Turning a knob by 157.5 degrees must wind in 17 mm of brake wire. This part sits on the knob's shaft, inside a closed housing, and does the winding.

Datum: the end face of the housing's bearing boss, on the shaft's axis; distances run away from the knob.
- Boss: 16 mm across.
- Shaft: a 6.6 mm square, from 0.2 to 8 mm. A screw with a 15 mm washer closes its end.
- Wire: 1.2 mm, with a fixed 4 mm nipple. It arrives square to the shaft, 6 mm from the boss, and pulls with about 30 N. It must hook in without tools.
- A screw pillar in the housing comes within 12.5 mm of the axis.
- It turns a few times in each session, for years, without oil.
- 20,000 a year.

The wire's travel fixes the barrel: 17 mm in 157.5 degrees needs a radius of 6.2 mm at the wire's centre, so the barrel is 11.2 mm across on average, with 1 degree of draft.

On the boss side a 2 mm flange keeps the wire on. Its radius is 12 mm, just clear of the screw pillar. On the other side the shaft's washer does the same, so this end stays open and the mould parts simply at the flange. The barrel is 6 mm long, and the wire arrives within it.

A 1.6 mm slot in the flange's rim takes the wire sideways, with the nipple behind. The slot's floor is 9.7 mm from the axis, which puts the nipple between the 16 mm boss and the screw pillar. A floor at 9.4 mm would leave no gap: 9.4 + 0.6 - 2 = 8 mm, the boss's own radius, so the nipple would rub on it as the drum turns. At 9.7 mm the nipple reaches from 8.3 to 12.3 mm, and clears the boss by 0.3 mm and the screw pillar by 0.2 mm.

A 6.7 mm square hole with rounded corners fits the shaft. The barrel's wall is thinnest at those corners, about 1.5 mm, ample for 0.19 N m. Acetal slides well when dry and is stiff enough for the slot.

The part in OpenSCAD (millimetres):

```openscad
// Cable drum. z runs toward the knob, and the end face of the housing's boss is at z = 42.

$fn = 96;
eps = 0.01;

drum_d = 11.1;
drum_from = 33.8;
drum_flange = 39.8;
drum_to = 41.8;
drum_r = 12;

socket_w = 6.7;
socket_r = 1.5;

module drum() {
    r = (drum_d + 0.2) / 2;
    rotate_extrude()
        polygon([
            [0, drum_from],
            [r - (drum_flange - drum_from) * tan(1), drum_from],
            [r, drum_flange],
            [drum_r, drum_flange],
            [drum_r, drum_to],
            [0, drum_to]
        ]);
}

// square with rounded corners, narrowing downward
module socket() {
    c = socket_w / 2 - socket_r;
    h = drum_to - drum_from;
    hull()
        for (x = [-c, c], y = [-c, c])
            translate([x, y, drum_from - eps])
                cylinder(
                    h = h + 2 * eps,
                    r1 = socket_r - (h + eps) * tan(0.5),
                    r2 = socket_r + eps * tan(0.5)
                );
}

// the wire slips in, with its nipple behind
module slot() {
    rotate([0, 0, 70])
        translate([drum_r + 0.7, 0, drum_flange - eps])
            linear_extrude(drum_to - drum_flange + 2 * eps)
                offset(r = 0.7) offset(delta = -0.7)
                    square([6, 1.6], center = true);
}

difference() {
    drum();
    socket();
    slot();
}
```
